- Keeps the lid of an underwater robot shut; a thumb opens it and it closes by itself when the lid is pressed down.
- Datum: rear lower edge of the body's catches, on the mid-plane.
- Catches: two, from 12.4 to 18.4 mm either side of the middle. Their undersides rise forward at 12°; above them, from 0.5 mm over the datum, a ramp of 32° faces the closing lid.
- Between them a gap of 24.8 mm lets the thumb's part through to the front.
- Lid: one boss for a 2.9 mm thread-forming screw, 6.4 mm across, 6.8 behind and 35.6 above the datum, its face tilted by 28°.
- The lid's hinge lies 150.3 mm behind and 165.1 above the datum, so at the catches the opening lid moves up and forward, at 42°.
- Free room behind the catches: 7.8 mm.
- Load: 28 N upward when the flooded robot is lifted by its handle. Thumb force 5 to 15 N.
- Chlorinated water; 30,000 a year.

A spring, a pivot and a hook can be one leaf of acetal, which bends often without tiring and slides on the ramp.

The leaf is 1.8 mm thick, 32 to 36 wide and about 33 long. Two hooks at its foot reach 1.6 mm under the catches. The hinge lies high at the rear, so they move 1.1 mm forward for each mm that they rise, and their noses pass the catches' lower edge only when the leaf is bent by about 2.0 mm. That takes 3 x 2,700 x 16.5 x 2.0 / 33³, about 7 N before friction. On its way up or down the lid then bends the leaf against the catches by up to 3.2 mm, at a strain of 1.5 x 1.8 x 3.2 / 33², or 0.8 %.

The hooks' upper faces follow the catches' 12°, so an upward pull draws them further in. Each takes 14 N, and bending where the hook leaves the leaf is near 10 MPa. They sit 0.4 mm below the catches, so the lid shuts without a fight.

The thumb button stands between the hooks, 24 mm wide, in front of the leaf. Above, a 2.4 mm foot lies on the boss; its screw slot is open at one end. The mould opens along the hooks' faces and needs no side core.

CAD program (FreeCAD, mm):

```python
"""Latch. A leaf with a thumb button between two hooks, which are undercut by 12 degrees and lie 0.4 under the body's catches; 7 N frees them.

Drawn in the robot's coordinates, x to the rear and z up: the brief's datum is LATCH_BAR, at x = -19.8, z = 56.4.
"""

import math
import FreeCAD as App
import Part
from FreeCAD import Vector

DRAFT = 0.7
CLEAR = 3.3


def leaning(origin, angle):
    """A placement whose x rises to the rear by that angle."""
    return App.Placement(Vector(*origin), App.Rotation(Vector(0, 1, 0), -angle))


def both(half):
    """An outline from its half on the +y side."""
    return [*half, *((p[0], -p[1]) for p in reversed(half))]


LID_LEAN = 28
LATCH_SEAT = (-13, 0, 92)
LATCH_BAR = (-19.8, 56.4)
LATCH_HOOK = 1.6
LATCH_LEAF = 1.8
LATCH_HALF = 18
BUTTON_X, BUTTON = -27.3, both([(60.5, 12), (57, 12), (54, 8.5), (51.5, 6)])  # z, y


def slope(angle):
    return math.tan(math.radians(angle))


def outline(points, z, on):
    """A closed wire through (x, y), at height z of that placement."""
    at = [on.multVec(Vector(x, y, z)) for x, y in points]
    return Part.makePolygon(at + at[:1])


def slab(points, z0, z1, on):
    """That outline drawn straight from z0 to z1."""
    return Part.Face(outline(points, z0, on)).extrude(on.Rotation.multVec(Vector(0, 0, z1 - z0)))


def pad(x0, x1, y0, y1, z0, z1, on, draft=DRAFT, grow=0.0):
    """A rectangle, grown all round, drawn from z0 to z1; it narrows on the way by the draft."""
    wires = []
    for z, g in ((z0, grow), (z1, grow - abs(z1 - z0) * slope(draft))):
        corners = [(x0 - g, y0 - g), (x1 + g, y0 - g), (x1 + g, y1 + g), (x0 - g, y1 + g)]
        wires.append(outline(corners, z, on))
    return Part.makeLoft(wires, True, True)


def across(points, half):
    """A side view, as (x, z), drawn straight across the robot."""
    at = [Vector(x, -half, z) for x, z in points]
    return Part.Face(Part.makePolygon(at + at[:1])).extrude(Vector(0, 2 * half, 0))


LATCH_FOOT = leaning(LATCH_SEAT, LID_LEAN)
FRONT = leaning((0, 0, 0), 90)  # the front view, as (z, y)

x, z = LATCH_BAR
nose, back = x - LATCH_HOOK, x + 0.2 + LATCH_LEAF
top, half = BUTTON[0]

latch = across([(-15.9 - LATCH_LEAF, 89.1), (x + 0.2, z - 0.48), (nose, z - 0.1), (nose, z - 0.6), (back - 0.5, z - 2.55), (back, z - 2.55), (-15.9, 90)], 20)
latch = latch.common(slab(both([(50, LATCH_HALF), (62, LATCH_HALF), (84, 16), (95, 16)]), 5, 30, FRONT))
latch = latch.cut(Part.makeBox(25, 2 * (half + 0.7), top - LATCH_LEAF - 50, Vector(-30, -half - 0.7, 50)))
latch = latch.multiFuse([
    pad(top - LATCH_LEAF, top, -half, half, 0.5 - back, -BUTTON_X - 1, FRONT),
    slab(BUTTON, -BUTTON_X - LATCH_LEAF, -BUTTON_X, FRONT),
]).removeSplitter()
latch = latch.fuse(pad(-5, 3.2, -16.4, 16.4, -2.4, 0, LATCH_FOOT, 3)).removeSplitter()
latch = latch.cut(pad(-CLEAR / 2, 6, -CLEAR / 2, CLEAR / 2, -3, 1, LATCH_FOOT, 3, 0.2))

result = latch.removeSplitter()
Part.show(result)
```
